- A bumper slides in a carrier under each corner of a driverless vehicle. This piece leads the carrier's push into the frame.
- Datum: the end bulkhead's inner face at the carrier's upper face; u runs inward along the vehicle, v up.
- Carrier: its upper face, 170 mm wide, lies at v = 0 up to u = 681, where it bends down.
- End bulkhead: an upright plate at u = 0.
- Last cross beam: a 200 x 200 hollow section with 20 mm corners. Its near face is at u = 713, from v = 615 to 815. The deck lies on it.
- Load: 72 kN along the vehicle at v = -230, if it drives against a wall with one corner at peak torque.
- Outdoors, with salt spray.
- Yearly need: 120.

The push acts 230 mm below the carrier's upper face, so it also tries to tip the carrier. The bulkhead alone is a thin plate across that push. An upright plate along the vehicle joins carrier, bulkhead and cross beam, and takes both push and tipping in its own plane.

It is 10 mm S355, cut by laser. Of its 713 mm lower edge, 681 lie on the carrier. At the bulkhead the plate is 300 high. At the beam it rises to 785, which gives 150 mm of weld on the beam's flat face and stops 30 below its top, clear of the rounded corner.

A 340 mm hole takes out metal that does little. Through its middle, 373 mm of plate remain: 72,000 / (373 x 10) = 19 MPa of shear. At least 85 mm is left between the hole and any edge.

The model, in CadQuery:

```python
"""Carrier gusset. Leads a push on the bumper from the carrier to the end bulkhead and the last cross beam.

The origin is the brief's datum, but x runs outward: x = -u, y = v.
"""

import cadquery as cq

SEAT_20_Y = 2926
SEAT_40_Y = 5992
TWIN_Y = 140
SEAT_YS = (TWIN_Y, SEAT_20_Y, SEAT_40_Y - TWIN_Y, SEAT_40_Y + TWIN_Y)  # the cross beams' middles, from the vehicle's middle
DECK_Z = 1635
GIRDER_END = 6945
BEAM_W = 200
BULKHEAD_T = 10
END_LOW_Z = 820

tip = SEAT_YS[-1] + BEAM_W / 2 - GIRDER_END

result = (
    cq.Workplane("XY")
    .polyline([(0, 0), (0, 300), (tip, DECK_Z - 30 - END_LOW_Z), (tip, 0)])
    .close()
    .moveTo(0.6 * tip, 280)
    .circle(340 / 2)
    .extrude(BULKHEAD_T / 2, both=True)
)
```
